This is the front of a door-mounted controller. It carries the display, keys and boards, and closes the case. Datum: centre of the front face, z rearward, y up; mm.

- Front 96 x 96 (IEC 61554), over a 92 cut-out.
- Film 91.6 square on 0.1 tape, lying below the face.
- Pane 57 x 39 x 1.5 and LCD 64 x 43, centred at y 16.5; view 53 x 35; glass front at z 4, on foam squeezed to 0.7.
- Display frame round the LCD, 67.2 x 46.2, its rim from z 3 to 7.
- Switch plungers, 3.5 diameter, at x ±9.5 and ±28.5, y -23.2; the film flexes 0.35.
- Adapter pins, 3 x 4 long, at x ±12.5, y -38.7; window 9 x 5 between.
- Logic board front at z 10; 2.2 x 8 screws at (±36.2, 16.5) and (±19, -16).
- Two cards, 1.6 thick and 83.4 high, at x 23 and -16.2, front edges at z 14; plug push 30 N.
- Case: 91.6 collar, inner walls at x ±42.6, cut back to ±43.3 at the tabs' feet as far as z 6.2; catch windows at y 18 and -24, from z 14.8.
- IP54; 20,000 a year.

Almost everything locates on this piece, so one injection moulding in PC-ABS V0 holds all the heights. The front skin is 2 mm, under a recess 0.8 deep that keeps the film's edge below the rim.

Each key gets a separate well, 17 x 16 and 0.7 deep. The 2 mm lands between wells hold the tape, and the flexing film stays clear of the floor. The adapter sockets are blind, with 1.2 mm floors, so they let no water in.

Two seats 0.7 high stop the glass and set the foam's squeeze. Screw pilots end level with the inside of the skin, leaving it whole. Forks at the top and bottom take the cards' front edges and pass the plug push into the bezel.

Four tabs, 1.4 thick, latch in the case. Their barbs bend them 0.6 over 9 mm, a strain of 1.6%. Each barb's square face then takes the push. A slide in the tool forms each pair of barbs.

The part in CadQuery (millimetres):

```python
"""Bezel."""

import cadquery as cq

WALL, DRAFT, PLAY, PCB = 2, 0.5, 0.2, 1.6
FACE, FLANGE, FACE_R = 96, 6, 1.5  # IEC 61554, size 96 x 96
RECESS, RECESS_Z = 92, 0.8
ADHESIVE = 0.1
INSIDE_Z = RECESS_Z + WALL
VIEW, VIEW_Y = (53, 35), 16.5
IR, IR_Y = (9, 5), -38.7
WINDOWS = [(VIEW, VIEW_Y), (IR, IR_Y)]
PANE, PANE_LAP, SILL_Z = 1.5, 2, 3.3  # guards the glass behind the overlay
ADAPTER_D, ADAPTER_DEEP = 3.2, 4
ADAPTER_AT = [(x, IR_Y) for x in (-12.5, 12.5)]
KEY_PITCH = 19
KEY_Y = -23.2
EMBOSS = 0.3
KEYS_AT = [((1.5 - n) * KEY_PITCH, KEY_Y) for n in range(4)]
KEY_WELL, KEY_GAP, RIB = (17, 16, 0.7), 0.1, (1.2, 20, 2)
SWITCH_H = 9.5
PLUNGER_D = 3.5
TAB_X, TAB_Y, TAB, CATCH_Z, BARB = 42.4, (18, -24), (1.4, 12), 15, (0.7, 3, 10)
SCREWS_AT = [(-36.2, VIEW_Y), (36.2, VIEW_Y), (-19, -16), (19, -16)]  # beside the contact strips and the keys
SCREW = (2.2, 8)
BOSS_D = 4.6
PILOT_D = 1.8
LOGIC_Z = RECESS_Z - ADHESIVE - EMBOSS + KEY_GAP + SWITCH_H
GASKET_SET = 0.7
GLASS = (64, 43)
SEAT_X = 31.2
FRAME_WALL = 1.4
FRAME = tuple(s + 2 * (PLAY + FRAME_WALL) for s in GLASS)
DEPTH = 63
COLLAR = 91.6
COLLAR_R = 0.5
CARD_Z = (14, DEPTH - WALL - PLAY)
CARD_PLAY = 0.15
CARD_FREE, FORK = 40, (5.4, 2.3, 4)  # guides and the bezel's forks grip beyond this height
SUPPLY_CARD = cq.Plane(origin=(22.2, 0, 0), xDir=(0, 0, 1), normal=(1, 0, 0))
RELAY_CARD = cq.Plane(origin=(-15.4, 0, 0), xDir=(0, 0, 1), normal=(-1, 0, 0))
CARDS_X = [card.toWorldCoords((0, 0, PCB / 2)).x for card in (SUPPLY_CARD, RELAY_CARD)]
FORKS_AT = [(x, s * (CARD_FREE + FORK[1] / 2)) for x in CARDS_X for s in (-1, 1)]


def deep(z):
    return cq.Workplane("XY", origin=(0, 0, z))


def facing_front(body, z):
    """Turns a body drawn upward from z = 0 to run from depth z toward the face; its y points down."""
    return body.rotate((0, 0, 0), (1, 0, 0), 180).translate((0, 0, z))


def grown(size, by):
    return size[0] + 2 * by, size[1] + 2 * by


def rounded(size, radius, at=((0, 0),)):
    return cq.Sketch().push(at).rect(*size).reset().vertices().fillet(radius)


bezel = facing_front(
    deep(0).placeSketch(rounded((FACE, FACE), FACE_R)).extrude(FLANGE, taper=1), FLANGE
)
bezel = bezel.faces("<Z").edges().fillet(0.6)
inside = deep(0).placeSketch(rounded(grown((COLLAR, COLLAR), PLAY), COLLAR_R + PLAY))
bezel = bezel.cut(facing_front(inside.extrude(FLANGE - INSIDE_Z, taper=1), FLANGE))
bezel = bezel.faces("|Z").faces(">Z[1]").edges().fillet(0.5)
bezel = bezel.cut(deep(0).placeSketch(rounded((RECESS, RECESS), 0.5)).extrude(RECESS_Z))

# sill between the pane and the display's gasket
bezel = bezel.union(
    deep(INSIDE_Z).center(0, VIEW_Y).rect(*grown(GLASS, -PLAY)).extrude(SILL_Z - INSIDE_Z)
)
pane = rounded(grown(VIEW, PANE_LAP + PLAY), 0.5, [(0, VIEW_Y)])
bezel = bezel.cut(deep(RECESS_Z).placeSketch(pane).extrude(PANE))
for size, y in WINDOWS:
    window = rounded(grown(size, PLAY), 0.5, [(0, y)])
    bezel = bezel.cut(deep(0).placeSketch(window).extrude(SILL_Z))

# wells that the keys flex into; the lands between them carry the adhesive
wells = rounded(KEY_WELL[:2], 2, KEYS_AT)
bezel = bezel.cut(deep(RECESS_Z).placeSketch(wells).extrude(KEY_WELL[2]))
bezel = bezel.cut(deep(0).pushPoints(KEYS_AT).circle(PLUNGER_D / 2 + 0.4).extrude(INSIDE_Z))

# blind sockets for the optical adapter
bezel = bezel.union(
    deep(INSIDE_Z)
    .pushPoints(ADAPTER_AT)
    .circle(ADAPTER_D / 2 + 1.2)
    .extrude(ADAPTER_DEEP - WALL + 1.2, taper=1)
)
bezel = bezel.cut(
    deep(RECESS_Z).pushPoints(ADAPTER_AT).circle(ADAPTER_D / 2).extrude(ADAPTER_DEEP, taper=1)
)

# bosses of the logic board
bezel = bezel.union(
    deep(INSIDE_Z)
    .pushPoints(SCREWS_AT)
    .circle(BOSS_D / 2 + 0.1)
    .extrude(LOGIC_Z - INSIDE_Z, taper=1)
)
pilots = (
    deep(0)
    .pushPoints([(x, -y) for x, y in SCREWS_AT])
    .circle(PILOT_D / 2)
    .extrude(SCREW[1] - PCB + 0.8, taper=DRAFT)
)
bezel = bezel.cut(facing_front(pilots, LOGIC_Z))

# seats of the glass
bezel = bezel.union(
    deep(SILL_Z)
    .pushPoints([(s * SEAT_X, VIEW_Y) for s in (-1, 1)])
    .rect(RIB[0], VIEW[1])
    .extrude(GASKET_SET)
)

# ribs above and below the display frame
bezel = bezel.union(
    deep(INSIDE_Z)
    .pushPoints([(0, VIEW_Y + s * (FRAME[1] / 2 + PLAY + RIB[0] / 2)) for s in (-1, 1)])
    .rect(RIB[1], RIB[0])
    .extrude(RIB[2])
)

# forks that stand the cards up and take the push of the plugs
bezel = bezel.union(
    deep(INSIDE_Z)
    .pushPoints(FORKS_AT)
    .rect(*FORK[:2])
    .extrude(CARD_Z[0] + FORK[2] - INSIDE_Z, taper=DRAFT)
)
slot = [(PCB / 2 + 0.1, 0), (PCB / 2 + CARD_PLAY, FORK[2] - 1), (PCB / 2 + 0.7, FORK[2])]
slot += [(-x, z) for x, z in slot[::-1]]
for card_x in CARDS_X:
    bezel = bezel.cut(
        cq.Workplane("XZ")
        .polyline([(card_x + x, CARD_Z[0] + z) for x, z in slot])
        .close()
        .extrude(FACE / 2, both=True)
    )

# tabs that latch in the case
bezel = bezel.union(
    deep(INSIDE_Z)
    .pushPoints([(s * (TAB_X - TAB[0] / 2), y) for s in (-1, 1) for y in TAB_Y])
    .rect(*TAB)
    .extrude(CATCH_Z + BARB[1] - INSIDE_Z, taper=DRAFT)
)

# their feet
bezel = bezel.union(
    deep(INSIDE_Z)
    .pushPoints([(s * TAB_X, y) for s in (-1, 1) for y in TAB_Y])
    .rect(2 * BARB[0], BARB[2])
    .extrude(FLANGE - INSIDE_Z, taper=DRAFT)
)

# and barbs
barb = [(-0.3, 0), (BARB[0], 0), (BARB[0], 0.5), (-0.3, BARB[1])]
for y in TAB_Y:
    for s in (-1, 1):
        bezel = bezel.union(
            cq.Workplane("XZ", origin=(0, y, 0))
            .polyline([(s * (TAB_X + x), CATCH_Z + z) for x, z in barb])
            .close()
            .extrude(BARB[2] / 2, both=True)
        )

result = bezel
```
